- Yearly need: 300, one for each milling spindle's tool clamp. It takes the disc springs' push and pulls the drawbar rearward.
- Datum: the stack's rear end, with no tool in.
- Discs: 50 mm outside, 20.4 inside, 43.5 long; they need guiding from within. The last one presses with its outer rim, 3.7 kN on a tool and 4.6 kN released.
- Ahead of them is a seat, 5 mm thick with a 20.5 hole, then the shaft's end.
- Drawbar: 12 mm, with a shoulder 17 ahead of the datum and an M10x1 tail 20 long.
- Release: a push bolt with a 48 mm head, 7 behind the datum, first closes a 2 mm gap, then drives the nut 5 forward with up to 12 kN.
- Two 8 mm inductive sensors, tips 30.3 to one side and 8 above or below the axis, read it: "clamped" centred 5 behind, "released" 5.5 ahead.
- The housing passes over it with a 66 mm mouth. Speed up to 4,000 rpm.

Springs, push bolt and sensors all act on one flange, 60 mm across and 5 thick. Its rim runs about 0.6 mm from the sensors' nearest edges. Moving 5 mm forward, it leaves one sensor and reaches the other.

The springs load the flange near its rim. Taken as a plate fixed at the sleeve, it sees 3,700 x 14.4 / 63.5 = 840 N mm per mm, and 6 x 840 / 5² = 200 MPa.

A 20.2 mm sleeve guides the discs over 43 mm. Pushed forward 5 mm, it enters the seat by 4.5 and stops 0.5 short of the shaft.

The thread starts deep inside, at the drawbar's shoulder. The nut is run down to that shoulder, which fixes its place and carries the push: (12,000 - 4,600) N / 34.6 mm² = 214 MPa. The drawbar ends 2 mm inside the rear face, so the bolt strikes only the nut. Two 5 mm holes take a pin spanner.

It is turned from 42CrMo4 and nitrided against the discs' rubbing, with pilot bore and thread cut in one chucking so that the flange runs true.

CAD program (FreeCAD, mm):

```python
"""Spring nut."""

import FreeCAD as App
import Part
from FreeCAD import Vector

FRONT = Vector(0, 0, -1)
X_TAIL = 316
BAR_D = 12
SEAT_T = 5
NUT_FLANGE_D = 60
NUT_FLANGE_T = 5
DISC = (50, 20.4, 2)
STACK_L = 43.5
X_STACK = X_TAIL + SEAT_T
X_SPRING_NUT = X_STACK + STACK_L
X_BAR_SHOULDER = X_SPRING_NUT - 17

SLEEVE_D, SLEEVE_L, Z_BAR_SHOULDER = DISC[1] - 0.2, STACK_L - 0.5, X_BAR_SHOULDER - X_SPRING_NUT
CHAMFER = 0.4

sleeve_r = SLEEVE_D / 2
flange_r = NUT_FLANGE_D / 2
bore_r = (BAR_D + 0.04) / 2
thread_r = 10 / 2

# half section (radius, z): outside from front to rear, then inside back to the front
profile = [
    (sleeve_r - CHAMFER, -SLEEVE_L),
    (sleeve_r, -SLEEVE_L + CHAMFER),
    (sleeve_r, 0),
    (flange_r - CHAMFER, 0),
    (flange_r, CHAMFER),
    (flange_r, NUT_FLANGE_T - CHAMFER),
    (flange_r - CHAMFER, NUT_FLANGE_T),
    (thread_r, NUT_FLANGE_T),
    (thread_r, Z_BAR_SHOULDER),
    (bore_r, Z_BAR_SHOULDER),
    (bore_r, -SLEEVE_L + CHAMFER),
    (bore_r + CHAMFER, -SLEEVE_L),
]
points = [Vector(r, 0, z) for r, z in profile]
section = Part.Face(Part.makePolygon(points + points[:1]))
spring_nut = section.revolve(Vector(0, 0, 0), Vector(0, 0, 1), 360)

# for a pin spanner
holes = [Part.makeCylinder(5 / 2, NUT_FLANGE_T + 0.5, Vector(x, 0, NUT_FLANGE_T), FRONT)
         for x in (35 / 2, -35 / 2)]

result = spring_nut.cut(holes)
Part.show(result)
```
